Each axle of a small track vehicle swivels on an upright steel pin. Something must hold the vehicle's frame at its height above the axle.

Requirements, with heights from the top of the axle's roller plate:

- It stands on that plate, round a pin of 12 mm.
- At 22 mm it meets the flange of a plastic plain bush in the frame. The flange is 20 mm across, and turns ±15° against this part.
- On a wall, the lower axle is pressed toward the track with up to 1,100 N in a brake stop, all of it through this part.
- The pin takes the sideways loads.
- Indoors, no lubrication.
- 1,000 pieces a year.

This is a plain sleeve in pure compression, so the bearing faces matter more than strength. The outside is 20 mm, to back the bush's flange over almost its full width. The 12.1 mm bore slips over the pin without guiding on it.

With 0.5 mm chamfers inside and out, each end still bears on 149 mm². The pressure is 1,100 / 149 = 7.4 MPa, low for a slow swivel on plastic and far below what aluminium carries. Steel would add weight for nothing.

The length is 22.04 mm. It sets the frame's height, so both ends are faced when the sleeve is turned from bar, which also keeps them square to the bore.

The model, in CadQuery:

```python
"""Kingpin spacer."""

import cadquery as cq

LEAD_IN = 0.5
SQUASH = 0.04
TRACK_Z = 400
BED_H = 13
BED_Z = TRACK_Z + BED_H
FRAME_X = 85
BOLSTER = (2 * FRAME_X, 24, 30)
BOLSTER_Z = 487
WHEEL_D = 42
AXLE_Z = BED_Z + WHEEL_D / 2 - SQUASH
BEAM = (140, 24, 22)
CARRIER_T = 4
SPACER_L = BOLSTER_Z - BOLSTER[2] / 2 - 1 - AXLE_Z - BEAM[2] / 2 - CARRIER_T


def make_kingpin_spacer():
    return (
        cq.Workplane("XY")
        .circle(20 / 2)
        .circle(12.1 / 2)
        .extrude(SPACER_L)
        .edges("%CIRCLE")
        .chamfer(LEAD_IN)
    )


result = make_kingpin_spacer()
```
